Please design the link between the last reducer of a robot arm and its tool flange. The two can't be screwed together directly, because the flange's standard holes lie on a 31.5 mm circle, right over the reducer's.

From the reducer's output face, outward positive: the output is 38 mm across, with eight M5 threads on a 27 mm circle, and its fixed case ends 2 mm behind the face. The tool flange sits at 6.5 mm. It is flat there, has a 20 mm opening, and carries a 60 mm centring bore that reaches back 1.5 mm. Six M4 countersunk screws come through it on a 52 mm circle. A fixed bore of 62 mm surrounds the joint up to 4.5 mm.

The plate passes 23 N m of torque and up to 56 N m of bending. The tool must run true to the reducer. One per arm, 200 a year.

The plate moves the joint from a bolt circle under the tool pattern to one outside it. Its thickness comes from the inner screws, whose heads must vanish below the flange. A 3.5 mm web and a 3 mm recess, 38 mm across, take M5 button heads 2.75 mm high.

I turn it from C45, because the web is thin and the M4 threads are cut in the plate itself. On the reducer's side a 38 mm socket, 1.5 mm deep, fits over the output. The 59.96 mm rim centres the flange. Both are cut in one chucking, so the tool runs true, and the rim clears the fixed bore by 1 mm. The plate's back stays 0.5 mm off the case.

Eight M5 screws at 6.5 kN hold 105 N m by friction, against 23. Under 56 N m of bending the most loaded M4 sees about 0.7 kN, of a preload of 3.9 kN. A 14 mm hole opens the middle.

CAD program (build123d, mm):

```python
"""J6 output plate. Leads from the reducer's bolt circle, which lies under the ISO pattern, to one outside it."""

import math
from collections import namedtuple
from build123d import *

STOCK = 2  # machining stock on castings
LEAD = 0.5  # lead-in of seats and spigots
PLAY = 0.04  # of a pilot in its seat
PITCH = {3: 0.5, 4: 0.7, 5: 0.8, 6: 1, 8: 1.25, 10: 1.5, 12: 1}
CLEAR = {3: 3.4, 4: 4.5, 5: 5.5, 6: 6.6, 8: 9, 10: 11}
Holes = namedtuple("Holes", "seats d depth kind sink fine", defaults=["clear", None, None])
Bore = namedtuple("Bore", "at d depth above lead", defaults=[0, LEAD])
Notch = namedtuple("Notch", "at length depth")
NOTCH_W = 4


def up(z, x=0, y=0):
    return Pos(x, y, z)


def circle(at, pcd, count, start=None):
    start = 180 / count if start is None else start
    return [at * Rot(0, 0, start + 360 * k / count) * Pos(pcd / 2, 0, 0) for k in range(count)]


Unit = namedtuple("Unit", "case_d case_t case_pcd case_screw case_n spigot_d out_d out_l out_pcd out_screw out_n rear_d rear_t shaft_d bore tail nose dowel cup",
                  defaults=[-1, None, None])
UNIT_J6 = Unit(62, 18.5, 56, 3, 10, 49.5, 38, 8, 27, 5, 8, 48, 3, 10, 0, 38.9, cup=(43.2, 11.5, 5))
OUTPUT_PILOT_T = 1.5  # how far a flat unit's output enters its mate
OUTPUT_PLATE_D, OUTPUT_PLATE_T, OUTPUT_PLATE_WEB, COLLAR_PCD = 60, 6.5, 3.5, 52


def output_circle(at, unit):
    return circle(at, unit.out_pcd, unit.out_n)


def turned(profile, at=Location(), mode=Mode.ADD):
    """Revolves (radius, z) points about the z axis of a place."""
    with BuildPart() as ring:
        with BuildSketch(Plane.XZ):
            Polygon(*profile, align=None)
        revolve(axis=Axis.Z)
    add(ring.part.moved(at), mode=mode)


def pitch_of(holes):
    return holes.fine or PITCH[holes.d]


def pilot_drill(holes):
    """Diameter and depth of the hole that is drilled before it is tapped or reamed."""
    under, beyond = (pitch_of(holes), 2 * pitch_of(holes)) if holes.kind == "tap" else (0.2, 1) if holes.kind == "ream" else (0, 0)
    return round(holes.d - under, 2), holes.depth + beyond


def hole_profile(holes):
    r, depth = holes.d / 2, holes.depth
    above = [(holes.sink[0] / 2, 0), (holes.sink[0] / 2, holes.sink[1]), (0, holes.sink[1])] if holes.sink else [(r, 0.5), (0, 0.5)]
    if not depth:
        return [(0, 0), *above]
    if holes.kind in ("tap", "ream"):
        core, floor = pilot_drill(holes)[0] / 2, -pilot_drill(holes)[1]
        return [(0, floor), (core, floor), (core, -depth), (r, -depth), (r, 0), *above]
    if holes.kind == "countersink":
        return [(0, -depth), (r, -depth), (r, r - holes.sink[0] / 2), *above]
    return [(0, -depth), (r, -depth), (r, 0), *above]


def machine(*features):
    """Cuts seats, notches and holes into the part that is being built."""
    for feature in features:
        if isinstance(feature, Bore):
            r, lead, depth, above = feature.d / 2, feature.lead, feature.depth, feature.above
            wall = [(r, -lead), (r + lead, 0)] if lead else []
            turned([(0, -depth), (r, -depth), *wall, *([(r + lead, above)] if above or not lead else []), (0, above)], feature.at, Mode.SUBTRACT)
        elif isinstance(feature, Notch):
            with BuildSketch(Plane(feature.at).offset(STOCK), mode=Mode.PRIVATE) as slot:
                with Locations((feature.length / 2, 0)):
                    SlotCenterToCenter(feature.length, NOTCH_W)
            extrude(slot.sketch, -STOCK - feature.depth, mode=Mode.SUBTRACT)
        else:
            with BuildPart() as drill:
                turned(hole_profile(feature))
            with Locations(*feature.seats):
                add(drill.part, mode=Mode.SUBTRACT)


def chamfered(points, *corners_to_break, by=LEAD):
    """A (radius, z) outline with the corners of these numbers broken."""
    out = []
    for k, point in enumerate(points):
        if k in corners_to_break:
            for other in (points[k - 1], points[(k + 1) % len(points)]):
                share = by / math.dist(point, other)
                out.append(tuple(a + (b - a) * share for a, b in zip(point, other)))
        else:
            out.append(point)
    return out


def turned_piece(profile, *holes):
    with BuildPart() as part:
        turned(profile)
        machine(*holes)
    return part.part


OUTPUT_PLATE_R, OUTPUT_PLATE_BORE = (OUTPUT_PLATE_D - PLAY) / 2, 14
OUTPUT_PLATE_PROFILE = chamfered([(UNIT_J6.out_d / 2, -OUTPUT_PILOT_T), (OUTPUT_PLATE_R, -OUTPUT_PILOT_T), (OUTPUT_PLATE_R, OUTPUT_PLATE_T), (UNIT_J6.out_d / 2, OUTPUT_PLATE_T),
                                  (UNIT_J6.out_d / 2, OUTPUT_PLATE_WEB), (OUTPUT_PLATE_BORE / 2, OUTPUT_PLATE_WEB), (OUTPUT_PLATE_BORE / 2, 0), (UNIT_J6.out_d / 2, 0)], 0, 1, 2, by=0.3)
OUTPUT_PLATE_HOLES = [Holes(output_circle(up(OUTPUT_PLATE_WEB), UNIT_J6), CLEAR[UNIT_J6.out_screw], OUTPUT_PLATE_WEB + 1),
                      Holes(circle(up(OUTPUT_PLATE_T), COLLAR_PCD, 6), 4, OUTPUT_PLATE_T + OUTPUT_PILOT_T + 1, "tap")]

result = turned_piece(OUTPUT_PLATE_PROFILE, *OUTPUT_PLATE_HOLES)
```
